A robot arm that people move from bench to bench has a round foot, 107 mm across, and needs a piece under it that ordinary bench clamps can hold. With the foot's axis as datum and x pointing away from its cable sockets, four M5 screws, 16 mm long under the head, come down through 8.5 mm of foot on a 95 mm circle, at ±40° and ±120° from x. The arm can tilt the foot with 120 N m in any direction, the screws must not touch the bench, splashes are likely, and the piece may cover 130 mm along x and 180 mm across; we need 1,000 a year.

The clamps need free plate beside the foot, but not on the socket side. So the plate is 110 mm along x, just wider than the foot, and 160 mm across, which leaves 26.5 mm for a clamp on each side.

Each screw reaches 16 − 8.5 = 7.5 mm below the foot. At 8 mm thick, the plate uses all of that thread and keeps the tips 0.5 mm off the bench. Even if one screw had to hold the foot down alone, 101 mm from the foot's far edge, it would pull with 120 / 0.101 = 1,190 N. Over 7.5 mm of M5 thread that is about 10 MPa, so aluminium threads are enough and no nuts are needed below.

The outline is laser cut from 6061, with the corners cut off by 11.5 mm, then the four holes are drilled and tapped through. Anodising protects it from splashes.

CAD program (build123d, mm):

```python
"""Mounting plate."""

from build123d import *

PLATE, PLATE_CORNER = (110, 160, 8), 11.5
FOOT_BOLTS = 95
FOOT_ANGLES = (-120, -40, 40, 120)  # the foot screws leave a third of the circle to the connector box


def drilled(places, d, depth):
    with Locations(*places):
        Cylinder(d / 2, depth, align=BELOW, mode=Mode.SUBTRACT)


BELOW = (Align.CENTER, Align.CENTER, Align.MAX)


def foot_screws(z):
    """Each place has its x outward."""
    return [Rot(0, 0, a) * Pos(FOOT_BOLTS / 2, 0, z) for a in FOOT_ANGLES]


with BuildPart() as p:
    with BuildSketch() as outline:
        Rectangle(*PLATE[:2])
        chamfer(outline.vertices(), PLATE_CORNER)
    extrude(amount=PLATE[2])
    drilled(foot_screws(PLATE[2]), 5, PLATE[2])

result = p.part
```
